- Job: second wheel of a reduction between a stepper motor and a rack pinion.
- Driven by a steel pinion: 18 teeth, module 0.5, 20°, on a shaft 17 mm away.
- Datum: the housing's rear face; depths run forward. The motor pinion spans 3.5 to 8.5 mm.
- Sits on a shaft seat 5.04 mm across, knurled, from 3.6 to 7.0. A 7.2 mm shoulder begins at 7.0.
- Room: a round pocket of 27 mm, with its floor at 7.0; a fixed cover ends at 3.5.
- Torque on the shaft: 0.34 N·m in work, 0.78 at a stall. Speed up to 34 rpm, both ways.
- Greased, indoors, 15 to 35 °C.
- Quantity: 1,000 a year.

A 17 mm centre distance at module 0.5 makes 68 teeth in all, so this wheel has 50. Its tips are 26 mm across, 0.5 mm clear of the pocket all round.

I choose phosphor bronze, which runs well in grease against a steel pinion at this low speed. Bore, hub and blank are turned in one chucking, so the teeth run true to the bore, and then it is hobbed.

The face is 3 mm wide, from 3.8 to 6.8 mm, wholly within the pinion's length. At a stall the tooth force is 0.78 / 0.0125 = 62 N. On the 2.6 mm left between the edge chamfers that bends the tooth at about 120 MPa.

A low hub, 7.2 mm across, stands 0.2 mm proud and rests on the shaft's shoulder, so the teeth stay off the pocket's floor. The 5 mm bore presses over the knurl, which carries the torque without a key.

CAD program (CadQuery, mm):

```python
"""Gear wheel."""

from math import acos, cos, pi, radians, sin, tan
import cadquery as cq

LEAD_IN = 0.3
EDGE_BREAK = 0.2
MODULE, PRESSURE_ANGLE, BACKLASH = 0.5, 20, 0.03
WHEEL_TEETH = 50
WHEEL_POCKET = 7
WHEEL_FACE = (3.8, 6.8)
WHEEL_BORE = 5
COLLAR_D = 7.2


def tip_r(teeth):
    return MODULE * (teeth + 2) / 2


def tooth_gaps(teeth, height):
    """The gaps of an involute gear with a tooth on +x."""
    pitch_r = MODULE * teeth / 2
    base_r, root_r, out_r = pitch_r * cos(radians(PRESSURE_ANGLE)), pitch_r - 1.25 * MODULE, tip_r(teeth) + 0.1

    def roll(r):
        angle = acos(min(base_r / r, 1))
        return tan(angle) - angle

    def flank(r, way):
        angle = pi / teeth + way * ((pi * MODULE / 2 + BACKLASH) / 2 / pitch_r - roll(pitch_r) + roll(r))
        return r * cos(angle), r * sin(angle)

    radii = (root_r, pitch_r - 0.4 * MODULE, pitch_r + 0.4 * MODULE, out_r)
    lower, upper = [[flank(r, way) for r in radii] for way in (-1, 1)]
    gap = (
        cq.Workplane("XY")
        .moveTo(*lower[0])
        .spline(lower[1:], includeCurrent=True)
        .lineTo(*upper[-1])
        .spline(upper[-2::-1], includeCurrent=True)
        .close()
        .extrude(height)
        .val()
    )
    return cq.Workplane("XY").polarArray(0, 0, 360, teeth).eachpoint(lambda loc: gap.moved(loc))


wheel = (
    cq.Workplane("XY", origin=(0, 0, WHEEL_FACE[0]))
    .circle(tip_r(WHEEL_TEETH))
    .extrude(WHEEL_FACE[1] - WHEEL_FACE[0])
    .edges("%CIRCLE")
    .chamfer(EDGE_BREAK)
    .faces(">Z")
    .workplane()
    .circle(COLLAR_D / 2)
    .extrude(WHEEL_POCKET - WHEEL_FACE[1])
    .faces(">Z")
    .workplane()
    .hole(WHEEL_BORE)
    .faces(">Z")
    .edges(cq.selectors.RadiusNthSelector(0))
    .chamfer(LEAD_IN)
)

result = wheel.cut(tooth_gaps(WHEEL_TEETH, WHEEL_POCKET))
```
